This small part should pass for the glass of a camera on a toy drone's nose; nothing looks through it. Take the seat's floor as zero, outward positive.

The seat is 9.6 mm across, with a 6.8 mm opening in its floor and a side wall 0.6 high. A decorative disc is glued over it afterwards, with its back at 1.2 and its front at 2.4. The disc's hole is 7.2 mm wide and countersunk at the front. The part has to stay in without glue, look dark and deep, and show no moulding mark from outside. It may be hit when the craft, 57 g, falls 1 m onto its nose. 200,000 a year.

Smoked polycarbonate gives the dark, glassy look and takes knocks that would crack a brittle clear plastic. The part is injection moulded, with a polished cavity for the dome.

The visible barrel is 7.0 mm across, 0.1 clear of the disc's hole all round. Its dome rises 0.9 and stands 0.6 in front of the disc. Behind the disc a flange, 9.4 across and 1.1 thick, is trapped with 0.1 of play. It bears on the seat's floor outside the 6.8 mm opening, over π x (4.7² - 3.4²) = 33 mm², less 2 for the gate's flat, so a blow on the dome passes into the seat and not into the glue.

The back is hollowed 1.2 deep and 5 wide, which leaves a barrel wall of about 1 mm and 1.8 under the dome. The gate sits on a flat cut 0.6 into the flange, where the disc covers it.

The model, in FreeCAD:

```python
"""Lens. Z points outward from the disc's back, which lies 1.2 in front of the seat's floor."""

import math

import FreeCAD as App
import Part
from FreeCAD import Vector

SLIP = 0.1
GATE_ROOM = 0.6
BEZEL_WALL = 1.2
INSERT_THICK = 1.2
LENS_R, LENS_RISE, LENS_FLANGE_R = 3.5, 0.9, 4.7

flange, rim = LENS_FLANGE_R, INSERT_THICK - 0.3
outline = Part.makePolygon([
    Vector(x, 0, z)
    for x, z in [
        (0, rim + LENS_RISE), (0, 0), (LENS_R - 1.2, 0), (LENS_R - 1, -BEZEL_WALL), (flange, -BEZEL_WALL),
        (flange, -SLIP), (LENS_R, -SLIP), (LENS_R, rim),
    ]
])

# the dome's arc is level at the axis
dome_r = (LENS_R**2 + LENS_RISE**2) / (2 * LENS_RISE)
half = math.asin(LENS_R / dome_r) / 2
dome = Part.Arc(
    Vector(LENS_R, 0, rim),
    Vector(dome_r * math.sin(half), 0, rim + LENS_RISE - dome_r * (1 - math.cos(half))),
    Vector(0, 0, rim + LENS_RISE),
).toShape()

profile = Part.Face(Part.Wire(outline.Edges + [dome]))
lens = profile.revolve(Vector(0, 0, 0), Vector(0, 0, 1), 360)

# a flat for the gate
lens = lens.cut(Part.makeBox(
    flange, 4 * flange, 2 * BEZEL_WALL,
    Vector(LENS_FLANGE_R - GATE_ROOM, -2 * flange, -2 * BEZEL_WALL),
))

result = lens
Part.show(result)
```
